- Job: carries a tracked carrier's drive sprocket on its shaft and passes on the torque.
- Datum: the face of the shaft's collar, against which the part sits. Distances run outward along the shaft.
- Shaft: 40 mm, with a key 12 wide and 70 long, centred at 54.5 mm, standing 3 mm proud. A circlip groove starts at 94.1 mm.
- Sprocket: three plates, 8, 35 and 8 mm thick, that fill 43 to 94 mm. They have 60 mm bores with 0.2 to 0.4 mm of play, and six holes for M8 screws on an 84 mm circle. The outermost plate is threaded; 16 mm washers go under the screw heads.
- Torque: 270 N m rated, 500 N m peak, both ways.
- Mud and water.
- 120 a year.

The hub has to take 500 N m from a key and hand it to three loose plates. At the shaft's surface that is 25 kN, on 58 x 3 mm of key flank: 144 MPa, which C45 carries.

It is turned from bar. The keyway is then broached right through, 3.3 deep, and the bore is ground to fit the shaft. The length of 94 fills the space from collar to circlip.

A 60 mm body centres the plates and leaves 6.7 mm of wall over the keyway. The flange, 12 thick, ends at 43 mm, where the first plate starts. Its 104 mm diameter leaves 2 mm outside the washers. Six 9 mm holes pass the screws from the inner side. They clamp the stack, so friction carries the torque: 500/0.042 = 11.9 kN, or 2 kN a screw.

The model, in OpenSCAD:

```openscad
// Sprocket hub.

$fn = 192;

CLEAR_M8 = 9;
DISC_T = 8;
LUG_WAY = 35;
HUB_D = 60;
HUB_L = 94;
FLANGE_D = 104;
FLANGE_T = 12;
SPROCKET_PCD = 84;
SHAFT_D = 40;
SHAFT_KEY_W = 12;
SHAFT_KEY_H = 3.3;

HUB_FLANGE = HUB_L - 2 * DISC_T - LUG_WAY - FLANGE_T;

eps = 0.01;

function toward(a, b, d) = a + d * (b - a) / norm(b - a);

// The section of a turned piece from [diameter, z, chamfer]; a chamfer of 0 leaves the corner sharp.
module half_section(points) {
    n = len(points);
    xz = [for (p = points) [p[0] / 2, p[1]]];
    polygon([
        for (i = [0 : n - 1])
            let (c = points[i][2])
            each c > 0
                ? [toward(xz[i], xz[(i + n - 1) % n], c), toward(xz[i], xz[(i + 1) % n], c)]
                : [xz[i]]
    ]);
}

module ring(pcd, count, start = 0) {
    for (k = [0 : count - 1])
        rotate([0, 0, start + 360 * k / count])
            translate([pcd / 2, 0, 0])
                children();
}

module hub() {
    difference() {
        rotate_extrude()
            half_section([
                [SHAFT_D, 0, 1],
                [HUB_D, 0, 1],
                [HUB_D, HUB_FLANGE, 0],
                [FLANGE_D, HUB_FLANGE, 0.5],
                [FLANGE_D, HUB_FLANGE + FLANGE_T, 0.5],
                [HUB_D, HUB_FLANGE + FLANGE_T, 0],
                [HUB_D, HUB_L, 1],
                [SHAFT_D, HUB_L, 0.5]
            ]);

        // Keyway
        translate([0, -SHAFT_KEY_W / 2, -eps])
            cube([SHAFT_D / 2 + SHAFT_KEY_H, SHAFT_KEY_W, HUB_L + 2 * eps]);

        // Sprocket screws
        ring(SPROCKET_PCD, 6)
            translate([0, 0, HUB_FLANGE - eps])
                cylinder(d = CLEAR_M8, h = FLANGE_T + 2 * eps);
    }
}

hub();
```
